The fixed end of an energy chain has to be anchored in its floor trough, and the trough's sheet is only 3 mm thick. This part gives the chain's end bracket something to hold to.

Requirements, from the trough's floor and the chain's centre line:

- The bracket's feet are 5 mm thick, with their undersides 8 mm above the trough's floor.
- Each foot has a 6.6 mm hole, 70 mm either side of the centre line and 20 mm beyond the end of the last link.
- The chain's side plates stand on the floor with 172 mm between them.
- Pull is up to 200 N along the chain, reversing with each stroke.
- Nothing may stick out under the trough, which lies on concrete.
- 30 a year, in a booth with water-based overspray.

Three millimetres of sheet holds only three turns of an M6 thread, so the thread needs its own metal. An 8 mm steel plate fills the height under the feet exactly and gives eight turns. An M6 x 12 screw passes 5 mm of foot and ends 7 mm into the plate, so it never reaches the trough's floor.

The plate is 166 x 50 mm. That slips between the chain's side plates with 3 mm to spare on each side and puts both tapped holes, 140 mm apart, in one piece, so their spacing can't drift as it could with two loose blocks. The corners are rounded by 4 mm.

It is laser-cut from S235, tapped, and welded into the trough. 200 N on two M6 screws is nothing, so the sizes follow from fit alone.

CAD program (CadQuery, mm):

```python
"""Chain pad."""

import cadquery as cq

CHAIN_W = 200
CHAIN_SCREWS = [(-70, 20), (70, 20)]
CHAIN_PAD = 8

pad = (
    cq.Workplane("XY", origin=(0, CHAIN_SCREWS[0][1], 0))
    .box(CHAIN_W - 34, 50, CHAIN_PAD, centered=(True, True, False))
    .edges("|Z")
    .fillet(4)
    .faces(">Z")
    .workplane(origin=(0, 0, 0))
    .pushPoints(CHAIN_SCREWS)
    .hole(6)
)

result = pad
```
